The helicopter's rear feet are the corners where a leg meets a ground rail. We want a corner piece that joins the two tubes and touches the grass.

Both are carbon tubes, 7.9 mm outside and 6 mm inside, and will be cut to suit. Take the crossing of their centrelines as datum. The leg comes down to it at 43 degrees to the ground. The rail leaves it forward and outward, rising by 2 degrees. From one direction to the other the line turns through 72.7 degrees.

Each of these feet carries 15 N standing; landings are gentle but slide a little. The leg's joint matters more than the rail's, because the leg is bent at every landing. Left and right should be the same piece. That makes two a year, used outdoors and permanently fixed.

Carbon tube would wear on the ground and cannot be bent, so the corner is aluminium tube, 10 mm outside and 8 mm inside. The carbon tubes slip into it with 0.1 mm for adhesive, and no separate sockets are needed.

I bend it to a 55 mm radius, five and a half times its diameter, so that the 1 mm wall does not fold. The T4 temper of 6061 is soft enough for that. The curve also slides over grass where a sharp corner would dig in.

At 72.7 degrees the arc begins 40.5 mm from the crossing. The leg's side reaches 92 mm from there, which leaves 51 mm of straight socket for the tube that is bent most. The rail's side reaches 60 mm and leaves 19. The bend lies in one plane, so the same piece turned over fits the other side. White paint covers it.

The part in build123d (millimetres):

```python
"""Rear bend."""

import math
from build123d import *

UP_Z = 310
NOSE_DOWN = 1.7  # the machine stands so on its legs
FEET_Y, FEET_Z = -580, 1.5
LEG_D = 8
FRONT_CORNER, KNEE, REAR_CORNER = (353, -619, 3.85), (622, -73, 22), (361, 433, 3.8)
FRONT_ROOT, REAR_ROOT_Y = (-574, 192), 433
BEND_D = 10
BEND_R = 55
REAR_BEND = (92, 60)
CUT = Mode.SUBTRACT


def polar(r, angle, z=0):
    return Vector(r * math.cos(math.radians(angle)), r * math.sin(math.radians(angle)), z)


STANCE = Pos(0, FEET_Y, 0) * Rot(NOSE_DOWN, 0, 0) * Pos(0, -FEET_Y, -FEET_Z)


def spot(place, *point):
    return (place * Pos(*point)).position


FRONT_APEX, REAR_APEX = spot(STANCE, 0, *FRONT_ROOT), spot(STANCE, 0, REAR_ROOT_Y, UP_Z)
GEAR_LINE = [FRONT_APEX, Vector(FRONT_CORNER), Vector(KNEE), Vector(REAR_CORNER), REAR_APEX]
GEAR_WAYS = [(b - a).normalized() for a, b in zip(GEAR_LINE, GEAR_LINE[1:])]
FRONT_ANGLE, KNEE_ANGLE, REAR_ANGLE = (a.get_angle(b) for a, b in zip(GEAR_WAYS, GEAR_WAYS[1:]))


def bent_tube(coming, going, angle, radius):
    """Comes along +x to its corner at the origin, and goes on at the angle."""
    turn = radius * math.tan(math.radians(angle / 2))
    with BuildPart() as piece:
        with BuildLine():
            Line((-coming, 0), (-turn, 0))
            JernArc((-turn, 0), (1, 0), radius, angle)
            Line(polar(turn, angle), polar(going, angle))
        with BuildSketch(Plane.YZ.offset(-coming)):
            Circle(BEND_D / 2)
            Circle(LEG_D / 2, mode=CUT)
        sweep()
    return piece.part


result = bent_tube(*REAR_BEND, REAR_ANGLE, BEND_R)
```
